Under a wet grinding machine hangs a stainless tray that catches leaks, and a drain hose about 75 mm thick has to pass straight down through its floor without letting the caught water out. With the top of the tray's floor as zero, the hole is 100 mm across in 1.9 mm sheet, and the lowest of the tray's sides ends 23 mm up. The floor measures about 1.07 × 1.88 m, the tray should hold at least 40 L of water with some silicon slurry until a sensor has stopped the supply, the part carries no load, and 30 a year are wanted.

What the tray needs is a dam round the hole. To hold 40 L on 2.0 m² of floor it must be at least 20 mm high. I make it 23.1 mm, level with the lowest side, which gives about 46 L. Anything higher would gain nothing, because the tray would spill over its side first.

The collar is a strip of 1.9 mm sheet, about 320 mm long, rolled to a 100 mm bore and welded shut. It stands on the floor round the edge of the hole and is welded there all round. The same 304 stainless and thickness as the tray make that weld easy, and the slurry doesn't rust it. The hose keeps about 12 mm of air on every side, so it never rubs on the edge.

The model, in OpenSCAD:

```openscad
// Drip collar, centred on the hole's axis. Here z = 0 is the top of the machine's base;
// the top of the tray's floor, on which the collar stands, lies at z = -563.1.

$fn = 192;

SKIRT_Z = 70;
SHEET = 1.9;
BED_Z = 640;

DRIP_LOW = SKIRT_Z + 5 - BED_Z;
DRIP_H = 25;
DRIP_COLLAR = 100;
d = DRIP_COLLAR + 2 * SHEET;
bore = DRIP_COLLAR;
z0 = DRIP_LOW + SHEET;
z1 = DRIP_LOW + DRIP_H;

module disc(d, bore) {
    difference() {
        circle(d = d);
        circle(d = bore);
    }
}

translate([0, 0, z0])
    linear_extrude(z1 - z0)
        disc(d, bore);
```
